Between a round gear housing and the motor cover screwed onto it, a gasket keeps out driven water and melting ice (IP55).

- Housing rim: bore 54.05, outside 67.
- The cover has a 54 spigot that enters the bore by 1.1.
- Six M2.5 screws on a radius of 30.5, at 22.5, 157.5, 202.5, 247.5, 292.5 and 337.5 degrees. A cable neck at 90 degrees leaves no room for more.
- The neck's cable way, 20 wide, is open toward the rim. A silicone seal round the cable, 3 thick and 14.4 high, fills it and stands on the gasket. From the rim to the way's roof there is 13.4.
- The joint closes to 0.4, which sets the height of the motor's parts.
- Down to -15 °C. 100 a year.

A joint that closes to 0.4 calls for thin sheet: 0.5 thick, squeezed by a fifth. Silicone stays soft in frost, so it still follows the rim over the 135 degrees at the neck where no screw pulls. Across the cable way no metal presses the ring, only the cable's seal: the two, 14.9 high together, go into 13.4, and so are squeezed by about a tenth. The ring therefore runs on unbroken under that seal.

The ring covers the whole rim outward to 67. Its bore is 54.4, so it drops over the spigot with 0.2 to spare all round and cannot be pinched in the housing's mouth. The screw holes are 2.9, which leaves 1.85 of rubber inside each and 1.55 outside.

The outline is cut by laser from sheet. At a hundred a year that needs no tool, and holes so near the edge come out clean.

CAD program (build123d, mm):

```python
"""Cover gasket."""

import math
from build123d import *

BOSS_D = 67
COVER_SCREW_R = 30.5
REDUCER_D = 54
COVER_GASKET = (0.5, 0.4)
CLEARANCE = {2.5: 2.9, 3: 3.4, 4: 4.5, 5: 5.5, 6: 6.6, 12: 13.5}


def sin(degrees):
    return math.sin(math.radians(degrees))


def cos(degrees):
    return math.cos(math.radians(degrees))


def ring(radius, angles):
    return [(radius * cos(a), radius * sin(a)) for a in angles]


COVER_HOLES = ring(COVER_SCREW_R, [157.5 + 45 * k for k in range(6)])
rim = Circle(BOSS_D / 2)
holes = COVER_HOLES
d = CLEARANCE[2.5]
thickness = COVER_GASKET[0]
opening = Circle(REDUCER_D / 2 + 0.2)

with BuildPart() as plate:
    with BuildSketch():
        add(rim)
        if opening:
            add(opening, mode=Mode.SUBTRACT)
        with Locations(*holes):
            Circle(d / 2, mode=Mode.SUBTRACT)
    extrude(amount=thickness)

result = plate.part
```
